An actuator opens a robot's lid by pushing a crank on the hinge shaft. Two side plates, one on each side of the actuator, tie its foot to that shaft. The datum is the inner face of the 2 mm aluminium web behind them.

- The plates stand 28 mm apart.
- Foot pin: 6 mm, its axis 11.4 mm from the web.
- Hinge shaft: 10 mm, 10.6 mm from the web and 166.1 mm above the foot pin. Bushes elsewhere carry it in normal running.
- The crank's 6 mm pin is 36 mm long and overlaps both plates. It circles the shaft at 26 mm, from 20.6 below and 15.9 further from the web to 15.9 above and 20.6 further.
- The plates must stop it there, at the lid's 90°.
- The actuator pushes with up to 500 N, or 360 N on the stopped pin.
- 500 a year.

Each plate takes half the push: 250 N on a 6 mm hole in 3 mm sheet is 14 MPa. Flat 5052-H32, laser cut, is enough, and it welds to the web along an edge of about 179 mm.

The body keeps within 9 mm of the line between the two axes on the open side. That clears the crank's pin by nearly 4 mm when the lid is shut. Above the shaft a horn leans out over the pin's path, with a straight face that meets the pin at 90°. It takes 180 N. Where it is 12 mm high the bending is 1.7 N m on 72 mm³, or 24 MPa.

The corner under the horn is filled, out to a straight edge that runs from the body's open edge beside the shaft to the horn's face 15 mm from the shaft's axis. With the corner open, the horn's root, just above the round end about the shaft, would be 9.3 mm wide and 21 mm from the push, so it would bear 3.8 N m on 43 mm³, or 88 MPa. The weld ends 7 mm away and softens the sheet there, and soft 5052 yields at 65 to 90 MPa. Filled, the root is 14 mm wide and bears 3.4 N m on 98 mm³, or 35 MPa. The pin clears the filled corner, as it comes no nearer to that axis than 23 mm.

The shaft's hole is 10.2 mm, so the bushes guide the shaft and the plate touches it only under a hard push. Both holes are finished after welding, to line up across the pair.

The model, in build123d:

```python
"""Cheek.

The web's inner face, the brief's datum, is at y = -2, and the plate extends from it toward -y. x runs up the web, with the foot pin at x = 84.
"""

import math
from build123d import *

CABIN_W = 364
CABIN_L = 454
CABIN_R = 92
CABIN_Z = (200, 524)
LEAN = 2.7
WALL = 3
HINGE_Y = 209
HINGE_Z = 511
HINGE_D = 10
LID_OPEN = 90
HUB_R = 9
CRANK_R, CRANK_START, ACTUATOR_FOOT = 26, 55, (216, 345)  # the crank hangs this far below level when shut
FRAME_T = 2
FRAME_GAP = 3
FRAME_Z = 262
CHEEK_T = 3
HORN_TOP, HORN_BACK, CRANK_PIN = 533, 213, (6, 36)  # the crank's pin meets a horn on each cheek when the lid is open
HORN_FILL = 14.7  # the corner under the horn is filled so far out along its face, which strengthens its root beside the weld
BASE = (Align.CENTER, Align.CENTER, Align.MIN)
SLOPE = math.tan(math.radians(LEAN))


def on_wall(turn, z, along=None, lift=0):
    """A place on the cabin's outside with z along its normal. turn: 0 front, 90 left, 180 rear, 270 right; along: x or y on a flat wall."""
    hx, hy = round(math.sin(math.radians(turn)), 9), round(-math.cos(math.radians(turn)), 9)
    normal = Vector(hx, hy, SLOPE * (abs(hx) + abs(hy))).normalized()
    axis_z = z - CABIN_R * normal.Z
    grow = (CABIN_Z[1] - axis_z) * SLOPE - CABIN_R / math.cos(math.radians(LEAN))
    x = math.copysign(CABIN_W / 2 + grow, hx) if hx else along or 0
    y = math.copysign(CABIN_L / 2 + grow, hy) if hy else along or 0
    return Location(Plane(Vector(x, y, axis_z) + normal * (CABIN_R + lift), x_dir=(-hy, hx, 0), z_dir=normal))


def turned_about(point, centre, degrees):
    c, s = math.cos(math.radians(degrees)), math.sin(math.radians(degrees))
    u, v = point[0] - centre[0], point[1] - centre[1]
    return centre[0] + u * c - v * s, centre[1] + u * s + v * c


def heading(a, b):
    return math.degrees(math.atan2(b[1] - a[1], b[0] - a[0]))


FRAME = on_wall(180, FRAME_Z, 0, -WALL - FRAME_GAP)  # the hinge frame's web stands on four feet on the rear wall; its ears point to -z


def on_frame(x, y, z):
    """A point of the product in the hinge frame's own coordinates."""
    return Plane(FRAME).to_local_coords(Vector(x, y, z))


FRAME_SHAFT = on_frame(0, HINGE_Y, HINGE_Z)
FRAME_TOP = FRAME_SHAFT.Y + 4
FRAME_FOOT = on_frame(0, *ACTUATOR_FOOT)


def rounded_polygon(*points):
    """A face through the points (x, y); a third number rounds that corner."""
    with BuildSketch() as shape:
        flat = [p[:2] for p in points]
        area = sum(a[0] * b[1] - a[1] * b[0] for a, b in zip(flat, flat[1:] + flat[:1]))
        Polygon(*(flat if area > 0 else flat[::-1]), align=None)
        for x, y, radius in (p for p in points if len(p) == 3):
            fillet(shape.vertices().sort_by_distance((x, y, 0))[0], radius)
    return shape.sketch


def peg(places, d, z0, z1, mode=Mode.ADD, draft=0):
    """A cylinder of diameter d from z0 to z1 at each place; with draft it narrows from z0 on."""
    end = d / 2 - abs(z1 - z0) * math.tan(math.radians(draft))
    with Locations(*places):
        with Locations(Pos(0, 0, z0) * Rot(0 if z1 > z0 else 180, 0, 0)):
            if draft:
                Cone(d / 2, end, abs(z1 - z0), align=BASE, mode=mode)
            else:
                Cylinder(d / 2, abs(z1 - z0), align=BASE, mode=mode)


def bore(places, d, z0, z1, draft=0):
    peg(places, d, z0, z1, Mode.SUBTRACT, draft)


def belt(*circles):
    """The outline drawn tight round circles (x, y, r), which are listed counter-clockwise."""
    spans = []
    for (x0, y0, r0), (x1, y1, r1) in zip(circles, circles[1:] + circles[:1]):
        out = Vector(1, 0).rotate(Axis.Z, heading((x0, y0), (x1, y1)) - math.degrees(math.acos((r0 - r1) / math.dist((x0, y0), (x1, y1)))))
        spans.append((Vector(x0, y0) + out * r0, Vector(x1, y1) + out * r1))
    with BuildSketch() as shape:
        with BuildLine():
            for (start, end), (following, _) in zip(spans, spans[1:] + spans[:1]):
                Line(start, end)
                TangentArc(end, following, tangent=end - start)
        make_face()
    return shape.sketch


CHEEK_HOLES = [((FRAME_FOOT.Y, FRAME_FOOT.Z), 6), ((FRAME_SHAFT.Y, FRAME_SHAFT.Z), HINGE_D + 0.2)]  # the shaft bears on the cheeks only when the lid is pushed or held


def cheek_outline():
    """x runs up the frame's web, and y is the frame's z."""
    foot, shaft = (spot for spot, _ in CHEEK_HOLES)
    root, fill, tip = (turned_about((HINGE_Y - reach, HINGE_Z + CRANK_PIN[0] / 2), (HINGE_Y, HINGE_Z), CRANK_START - LID_OPEN) for reach in (0, HORN_FILL, CRANK_R + 3))
    # the filled corner's edge is drawn from the foot's axis, and leaves the body beside the shaft
    horn = [on_frame(0, *spot) for spot in (ACTUATOR_FOOT, fill, tip, (tip[0] + 2, HORN_TOP), (HORN_BACK - 6, HORN_TOP), (HORN_BACK, HORN_TOP - 8), (HORN_BACK, root[1]))]
    with BuildSketch() as shape:
        add(belt((*foot, HUB_R), (*shaft, HUB_R)))
        add(rounded_polygon(foot, shaft, (FRAME_TOP, shaft[1]), (FRAME_TOP, -FRAME_T), (foot[0] - HUB_R, -FRAME_T), (foot[0] - HUB_R, foot[1])))
        add(rounded_polygon(*((spot.Y, spot.Z) for spot in horn)))
    return shape.sketch


with BuildPart() as cheek:
    extrude(cheek_outline(), amount=CHEEK_T)
    for spot, d in CHEEK_HOLES:
        bore([Pos(*spot)], d, 0, CHEEK_T)

result = cheek.part
```
